- Two of these, facing each other, carry a control case above a robot's deck. Cables lie and pass in the space beneath.
- The case's floor is 107 mm above the deck. Behind it the case's door, its underside level with the floor, reaches from 82 to 99 mm behind the middle.
- Datum: the point midway between the two feet. Deck threads: M6, 34 mm fore and aft, 122 mm to either side. Holes in the case's floor: 6.6 mm, 66 mm fore and aft, 122 mm to either side.
- The case's screws are driven from inside it, with no access from below.
- Two nuts 8 mm across hang from the case's floor, 28 mm to the robot's right: one 85 mm ahead of the middle, one 49 mm behind it.
- Cables up to 10 mm thick cross under the case lengthwise.
- Load: 16 kg of case at 3 g, shared by two. Outdoors. 40 a year.

One folded sheet reaches both rows of screws. The upright stands 100 mm from the middle. A 45 mm flange at the top and a 96 mm sole at the bottom both turn inward, so nothing sticks out past the upright to trip a cable or a hand.

Each foot carries about 235 N at 3 g. Acting 34 mm from the upright, that bends the 3 mm sheet at 19 MPa over its 274 mm width. Two 50 mm holes in the upright let the cables through, and the stress across them is still only about 30 MPa. Bare laser-cut edges can chafe the cables as the robot drives, so each hole is lined with EPDM edge trim for 3 mm sheet, pushed on after painting. That leaves an opening of about 46 mm for cables of up to 10 mm.

It is laser-cut and folded from S235, and painted against rust. The top flange gets holes for clinched M6 nuts, since nobody can hold a loose nut there. The sole has plain 6.6 mm holes and is screwed down before the case goes on. A 10 mm hole in the top flange clears the case's front hanging nut; the rear one hangs 2 mm clear of the other flange's edge. Both feet are identical.

A foot of the full 107 mm leaves no gap under the case's door, which scrapes or jams on the rear foot's top flange. So the feet are 105.4 mm high, and a large M6 washer, 18 mm across and 1.6 mm thick, lies between flange and case at each screw. It is glued on over the nut's hole before the case goes on, so that it can't slip aside. The case stays at its height and the door clears the flange by 1.6 mm. M6 x 12 screws still reach 6.8 mm into the nuts' thread.

The case thus bears on the feet only at its screws, near their ends. If no more than 50 mm of sheet at each screw carried its 118 N, that would bend at 53 MPa, against a yield of 235 MPa. The washers and the edge trim are bought, and not drawn below.

The part in CadQuery (millimetres):

```python
"""Case foot. The origin lies on the deck, midway along the upright's outer face, 100 mm from the point midway between the feet.
x points inward, to that point; on the front foot, y points to the robot's right."""

import cadquery as cq

BLIND_NUTS = {3: (4.2, 3.9, 6.3, 2, 8.2, 6.6), 4: (5.4, 5.2, 7.9, 2.2, 9.8, 8.2), 5: (6.4, 6.1, 8.7, 2.2, 9.8, 8.2), 6: (8.7, 7.8, 11, 3, 12.9, 11.3)}

DECK_Z = 445
PLATE = 3
UNIT_EAR = 7
UNITS = {"Arm controller": (120, 160, 110)}


def ears(unit, x=0, y=0, z=0):
    return [(x + s * (UNITS[unit][0] / 2 + UNIT_EAR), y, z) for s in (-1, 1)]


CASE_X = 213
CASE_Z = 552
CASE_UNITS = [("Arm controller", 93, 28)]
STAND_X, STAND_HALF, STAND_W, STAND_SOLE, STAND_TOP = 324, 100, 274, 96, 45
STAND_WASHER_T = 1.6  # M6, between flange and case at each screw: the case's door clears the rear flange by this much
STAND_H = CASE_Z - DECK_Z - STAND_WASHER_T
STAND_TOP_SCREW, STAND_SOLE_SCREW, STAND_SCREW_Y, STAND_WAY_Z = 34, 66, 122, 45
STAND_HOLES = cq.Workplane("XY").pushPoints([(STAND_SOLE_SCREW, s * STAND_SCREW_Y) for s in (-1, 1)]).circle(6.6 / 2).extrude(PLATE)
# The two 50 mm cable holes are lined with edge trim after painting
STAND_WAYS = cq.Workplane("YZ").pushPoints([(s * 60, STAND_WAY_Z) for s in (-1, 1)]).circle(50 / 2).extrude(PLATE)
STAND_NUTS = (
    cq.Workplane("XY", origin=(0, 0, STAND_H))
    .pushPoints([(STAND_TOP_SCREW, s * STAND_SCREW_Y) for s in (-1, 1)])
    .circle(BLIND_NUTS[6][0] / 2)
    .extrude(-PLATE)
)
STAND_RELIEF = (
    cq.Workplane("XY", origin=(0, 0, STAND_H))
    .center(ears(*CASE_UNITS[0])[0][0] + CASE_X - STAND_X + STAND_HALF, CASE_UNITS[0][2])
    .circle(10 / 2)
    .extrude(-PLATE)
)  # room for a nut of the case

# Sheet bent to an inside radius of its thickness
piece = (
    cq.Workplane("XZ")
    .polyline([
        (0, 0),
        (STAND_SOLE, 0),
        (STAND_SOLE, PLATE),
        (PLATE, PLATE),
        (PLATE, STAND_H - PLATE),
        (STAND_TOP, STAND_H - PLATE),
        (STAND_TOP, STAND_H),
        (0, STAND_H),
    ])
    .close()
    .extrude(STAND_W / 2, both=True)
    .edges("|Y and >>X[1]")
    .fillet(PLATE)
    .edges("|Y and <X")
    .fillet(2 * PLATE)
)

result = piece.cut(STAND_HOLES).cut(STAND_WAYS).cut(STAND_NUTS).cut(STAND_RELIEF)
```
